Behind the electronics panel of a ward robot hangs a thin formed cover, which needs one firm point in its middle. Panel and cover each have a 4.5 mm hole on a common horizontal line, 56.0 mm apart from the panel's rear face to the cover's inside. M4 screws come from both ends and reach 7 mm in at the panel and 5 mm at the cover. The panel's screw goes in with medium thread-locker, the cover's goes in dry. On the cover, the 25 mm nuts of two controls sit 36 mm above and 45 mm below that line. A push of up to 88 N may act on the cover at this point, inward or sideways. The cover comes off for every battery change. 300 robots a year, one in each.

A plain turned pillar in 6061-T6 is enough. It is 55.8 mm long, so the cover's screw draws the thin wall in by 0.2 mm and seats it, and doesn't leave it loose. Both ends are tapped M4, 11 mm deep, which is more than either screw needs, so neither can bottom.

The sideways push decides the diameter. It tips the pillar on its foot with 88 × 0.056 = 4.9 N m. At 12 mm across, with a 0.5 mm chamfer, the foot bears at a radius of 5.5, so the panel's screw sees about 0.9 kN, well under its clamping force. An 8 mm pillar would raise that to 1.4 kN. Twelve also stays clear of the controls' nuts. Metal threads stand up to frequent opening, and the thread-locker keeps the round pillar from turning when the cover's screw is undone.

The model, in CadQuery:

```python
"""Rear spacer, drawn upright: z = 0 is the panel's rear face, and z runs to the cover."""

import math
import cadquery as cq

WALL = 3  # formed and moulded covers
COLUMN = [(100, 277, 277, 277), (160, 274, 274, 274), (182, 271, 271, 271), (205, 263, 263, 263), (240, 244, 244, 244),
          (270, 226, 226, 226), (303, 208, 208, 208), (367, 181, 180, 180), (430, 162, 159, 161), (494, 149, 145, 150),
          (558, 141, 135, 145), (600, 138, 130, 144), (655, 137, 125, 146), (720, 137, 121, 154), (768, 138, 119, 162), (900, 142, 116, 179)]
REAR_SCREW_Z = 600
PITCH = {3: 0.5, 4: 0.7, 5: 0.8, 6: 1, 8: 1.25, 12: 1}
POST = 30
POST_Y = (-55, 65)
PILLAR_D = 12
PANEL_T = 5


def tan(degrees):
    return math.tan(math.radians(degrees))


def blend(places, values, at):
    """The value at a place, on a smooth curve through the given ones that never overshoots them."""
    at = min(max(at, places[0]), places[-1])
    rates = [(v - u) / (b - a) for a, b, u, v in zip(places, places[1:], values, values[1:])]
    slopes = [0, *(2 * p * q / (p + q) if p * q > 0 else 0 for p, q in zip(rates, rates[1:])), 0]
    k = max(i for i, place in enumerate(places[:-1]) if place <= at)
    step = places[k + 1] - places[k]
    t = (at - places[k]) / step
    return ((1 + 2 * t) * values[k] + t * step * slopes[k]) * (1 - t) ** 2 + ((3 - 2 * t) * values[k + 1] + (t - 1) * step * slopes[k + 1]) * t * t


REAR = 3


def column_size(z, which, inset=0):
    """Half width or depth of the column at a height, on a skin that lies inset under the outside."""
    size = lambda at: blend([row[0] for row in COLUMN], [row[which] for row in COLUMN], at)
    return size(z) - inset * math.hypot(1, (size(z + 4) - size(z - 4)) / 8)


def tapped(d, depth):
    """A blind tapped hole, with the drilled room and the drill's point below it."""
    core, end = (d - PITCH[d]) / 2, depth + 3 * PITCH[d]
    return (
        cq.Workplane("XZ")
        .polyline([(0, 0), (d / 2, 0), (d / 2, depth), (core, depth), (core, end), (0, end + core / tan(59))])
        .close()
        .revolve(360, (0, 0), (0, 1))
    )


PILLAR_TAP = {4: 11, 6: 14}
PANEL_Y = POST_Y[1] + POST / 2
REAR_SPACER_L = round(column_size(REAR_SCREW_Z, REAR, WALL) - PANEL_Y - PANEL_T - 0.2, 1)
d = PILLAR_D
length = REAR_SPACER_L
thread = 4
depth = PILLAR_TAP[4]

hole = tapped(thread, depth)
result = (
    cq.Workplane("XY")
    .circle(d / 2)
    .extrude(length)
    .faces("<Z or >Z")
    .edges()
    .chamfer(0.5)
    .cut(hole)
    .cut(hole.mirror("XY").translate((0, 0, length)))
)
```
